- Shuts a conduit fitting on a robot's turret round the seven leads that pass through it, because the conduit's far end is open to spray.
- Datum: the fitting's axis.
- Socket: 36.6 mm across, with a flat floor that has a 30 mm hole. The end of a 36 mm conduit presses on the seal from the other side.
- Leads: one of 10 mm on the axis. Six round it at 10 mm radius: 8 mm at 0°, 60°, 120° and 300°, 6 mm at 180°, 4 mm at 240°.
- The seal should also stop the leads from sliding. They flex outside it as the arm moves.
- It can be threaded on before the leads get their plugs.
- Grease and washing water. 200 a year.

Seven leads of four sizes have to be sealed at once, and no standard gland insert has this pattern. A disc of NBR, which stands grease, is cut by laser from 3 mm sheet with a hole for each lead.

Every hole is 0.5 mm smaller than its lead, so the rubber grips and seals without a clamp: 9.5 mm in the middle, then 7.5, 5.5 and 3.5 mm. The disc is 37.6 mm across, 1 mm over the socket, so pressing it in closes the holes further.

The thinnest rubber is 1.5 mm, between the middle hole and the 7.5 mm ones. Outside the holes at least 5 mm is left. The floor's hole reaches to 15 mm radius and the conduit to 18 mm, so 3 mm of that rim is trapped between the socket's floor and the conduit's end.

There are no slits, which would leak. The disc goes on before the plugs, so changing it means taking the plugs off the leads.

The model, in OpenSCAD:

```openscad
/*
Turret cable seal. The conduits end open in the upper arm, so a rubber insert shuts each gland round its leads, and holds them.
It is threaded on before the leads get their plugs, and lies between the socket's floor and the conduit's end.
*/

$fn = 96;

CONDUIT_D = 36;
HYBRID_D = 8;
GLAND_SOCKET = CONDUIT_D + 0.6;
CABLE_SEAL_T = 3;  // the rubber insert on the socket's floor
J3_D = 10;  // the lead in the middle
STRANDS = [  // the leads round it: [angle, diameter]
    [0, HYBRID_D],    // J5
    [60, HYBRID_D],   // J4
    [120, 8],         // air
    [180, 6],         // tool
    [240, 4],         // earth
    [300, HYBRID_D],  // J6
];
STRAND_R = 10;

// a cable seal is so much larger than its socket, and its holes so much smaller than their leads
SEAL_OVER = 1;
SEAL_UNDER = 0.5;

module seal() {
    linear_extrude(CABLE_SEAL_T)
        difference() {
            circle(d = GLAND_SOCKET + SEAL_OVER);
            circle(d = J3_D - SEAL_UNDER);
            for (strand = STRANDS)
                rotate(strand[0])
                    translate([STRAND_R, 0])
                        circle(d = strand[1] - SEAL_UNDER);
        }
}

seal();
```
